- Floor of a gumball machine's glass cabinet; carries the metering wheel and joins cabinet to body.
- Datum: centre line, front negative y, heights from the counter.
- Body: top edge at 170, 155.1 mm square, 3 mm wall, inside corners R16.
- Four posts: feet at 204, centres 68.5 each way, 500 N each. M3 tie rods at 68.8 each way.
- Panes: 3 mm, mid-planes 76 out, feet at 200.5.
- Wheel: 108 mm across, bore 13; hub foot 171, rim teeth down to 150. Ball drops at y = -27, 31 mm clear.
- Pinion: 41 mm across, 5 thick, axis at 136, y about -52; meets the teeth from below.
- Wheel cover: 136 mm flange at 190, M3 screws at x = ±62.
- Rod: 6.35 mm, central.
- Coin mechanism: 102 mm wide behind the front, up to 192; its plate, top at 193.5, must not rise.
- Food contact. 20,000 a year.

So many seats at fixed heights call for one casting: aluminium A380, die-cast, painted outside and bare where gum lies. Everything draws vertically. The die halves meet in the ball outlet and in the pinion's window, 42 x 24 mm, so neither needs a slide.

The well steps down from the cover's ledge at 190 to a gutter at 149, which clears the wheel's teeth by 1 mm. The wheel turns on a hollow post, 12.5 mm thick at its foot; the rod passes inside, with walls of about 2 mm left.

The posts stand only on the rim's top, outside the skirt, so on the diagonal their load steps in by nearly 6 mm on its way to the middle of the body's corner. A rib, 13 x 4 mm, stands on each diagonal 97 mm out, under the post's centre; it stiffens the skirt's corner against this step, and its outer end bears on the body's corner. Lugs reach 4 mm into the body and locate the head.

The rim overhangs the skirt. Its underside at 194 leaves the coin plate 0.5 mm to rise. Low beads inside the panes, and blocks round the tie-rod holes, locate glass and posts.

The model, in CadQuery:

```python
"""Hopper."""

from math import cos, radians, sin, tan
import cadquery as cq

FOOT, CORNER, LEAN, SEAM = 167, 13, 2, 170  # body: width at the counter, corner radius, lean of the walls, height
WALL = 2.5
RIM, RIM_R, RIM_FOOT, RIM_WIDEST, DECK, RIM_TOP = 160.5, 11.5, 194, 198, 200.5, 204
RIB_AT, LUG_AT, MECH_NOTCH = 97, 95.25, 104  # under the hopper: ribs and lugs on the diagonals, room for the mechanism
GLASS_AT = 76
GLASS_T = 3
TIE_AT, TIE_BLOCK, TIE_BOSS = 68.8, 7.8, 207
TIES = [(x * TIE_AT, y * TIE_AT) for x in (-1, 1) for y in (-1, 1)]
ROD = 6.35
POCKET_AT = 27
POCKETS = 3
OUTLET = 31
GUTTER = 149
FLOOR = 170.5
WHEEL_FOOT = 171
PIVOT_D, PIVOT_TOP, GEAR_WINDOW = 12.5, 194, (42, 24)
WELL_R = 69.5
LEDGE = 190
HOUSING_SCREWS = [(-62, 0), (62, 0)]
MODULE = 3.5
TEETH = 10
ADDENDUM = 3
CROWN_W = 3
GEAR_R = MODULE * TEETH / 2
CROWN_R = GEAR_R * POCKETS
STEM_Z = 136.5
GEAR_Z = 24.2
GEAR_T = 5
CROWN_Z = STEM_Z + GEAR_R * cos(radians(LEAN)) - (GEAR_Z + GEAR_T / 2) * sin(radians(LEAN))
PITCH = {3: 0.5}
HOPPER_TAPS = [((*p, TIE_BOSS), 3, 7, False) for p in TIES] + [((*p, LEDGE), 3, 7, True) for p in HOUSING_SCREWS]


def slope(angle):
    return tan(radians(angle))


def body_width(z):
    return FOOT - 2 * z * slope(LEAN)


def placed(piece, at):
    return cq.Workplane("XY").pushPoints(at).eachpoint(lambda loc: piece.val().moved(loc))


def block(w, d, r, z, to, draft, at=((0, 0),)):
    sketch = cq.Sketch().rect(w, d).vertices().fillet(r)
    piece = cq.Workplane("XY", origin=(0, 0, z)).placeSketch(sketch).extrude(to - z, taper=draft)
    return placed(piece, at)


def boss(d, z, to, draft, at=((0, 0),)):
    piece = cq.Workplane("XY", origin=(0, 0, z)).circle(d / 2).extrude(to - z, taper=draft)
    return placed(piece, at)


def turned(corners):  # corners are (x, y), or (x, y, radius)
    profile = cq.Sketch().polygon([p[:2] for p in corners + corners[:1]])
    for x, y, r in [p for p in corners if len(p) > 2]:
        profile = profile.vertices(cq.selectors.NearestToPointSelector((x, y, 0))).fillet(r).reset()
    return cq.Workplane("XZ").placeSketch(profile).revolve(360, (0, 0, 0), (0, 1, 0))


def tap(piece, holes):
    for (x, y, z), d, depth, through in holes:
        piece = piece.cut(boss(d, z, z - depth, 0, [(x, y)]))
        if not through:
            piece = piece.cut(boss(d - PITCH[d], z, z - depth - 1.5 * PITCH[d], 0, [(x, y)]))
    return piece


def four(x, turn=0):
    return [cq.Location((0, 0, 0), (0, 0, 1), turn + 360 / 4 * k) * cq.Location((x, 0, 0)) for k in range(4)]


def hopper_well():  # the wheel runs on the centre post, with its teeth down in a gutter
    pivot = PIVOT_D / 2
    well = turned([(0, DECK), (0, PIVOT_TOP), (pivot - 0.7, PIVOT_TOP), (pivot, WHEEL_FOOT), (pivot + 3, WHEEL_FOOT), (pivot + 3.5, FLOOR),
                   (CROWN_R - 4, FLOOR, 2), (CROWN_R - 3.2, GUTTER, 1), (CROWN_R + 3, GUTTER, 1), (CROWN_R + 4.2, LEDGE, 1), (WELL_R - 0.5, LEDGE, 0.6), (WELL_R, DECK)])
    return well.union(boss(OUTLET + 0.4, FLOOR, FLOOR - WALL, 4.5, [(0, -POCKET_AT)]))


def gear_window():
    return block(*GEAR_WINDOW, 2, GUTTER - WALL, CROWN_Z + ADDENDUM + 2, 3, [(0, CROWN_W - CROWN_R)])


w, under, lip = body_width(SEAM), FLOOR - WALL, 2 * GLASS_AT + GLASS_T + 0.8

hopper = (
    block(RIM, RIM, RIM_R, RIM_WIDEST, RIM_FOOT, 3)
    .union(block(RIM, RIM, RIM_R, RIM_WIDEST, RIM_TOP, 2.5))
    .faces("<Z").edges().fillet(1.8)
    .faces(">Z").edges().fillet(0.6)
    .union(block(w + 0.2, w + 0.2, CORNER + 0.1, RIM_FOOT, SEAM, 1))  # skirt
    .cut(block(w - 2 * WALL, w - 2 * WALL, CORNER - WALL, SEAM, RIM_WIDEST, 1.8))
    .cut(block(lip, lip, RIM_R - 3, RIM_TOP, DECK, 3))
    .union(block(2.4, 2 * TIE_AT, 0.5, DECK, DECK + 1.5, 5, four(GLASS_AT - GLASS_T / 2 - 1.6)))  # beads inside the glass
    .union(block(TIE_BLOCK, TIE_BLOCK, 1, DECK, TIE_BOSS, 2, TIES))  # they also locate the posts
    .union(turned([(0, RIM_WIDEST), (0, under), (CROWN_R - 6.4, under, 1), (CROWN_R - 5.6, GUTTER - WALL, 2), (CROWN_R + 5.4, GUTTER - WALL, 2),
                   (CROWN_R + 6.6, LEDGE - WALL, 1), (WELL_R + 1.7, LEDGE - WALL, 2), (WELL_R + 2.1, RIM_WIDEST)]))
)

# rounds the inside corners under the deck
inside = w / 2 - 1
hopper = hopper.edges(
    cq.selectors.BoxSelector((-inside, -inside, RIM_WIDEST - 0.5), (inside, inside, RIM_WIDEST + 0.5), boundingbox=True)
).fillet(0.6)

hopper = (
    hopper
    .union(boss(9, LEDGE - WALL, LEDGE - 7, 3, HOUSING_SCREWS))
    .union(block(13, 4, 1, RIM_WIDEST, SEAM, 1.2, four(RIB_AT, 45)))
    .union(block(6.5, 2.8, 0.5, SEAM, SEAM - 4, 4, four(LUG_AT, 45)))
    .cut(hopper_well())
    .cut(gear_window())
    .cut(boss(ROD + 2.4, under, PIVOT_TOP, 1.8))
    .cut(block(MECH_NOTCH, 12, 1, SEAM, RIM_FOOT, 1.8, [(0, -w / 2 - 1.6)]))
)

result = tap(hopper, HOPPER_TAPS)
```
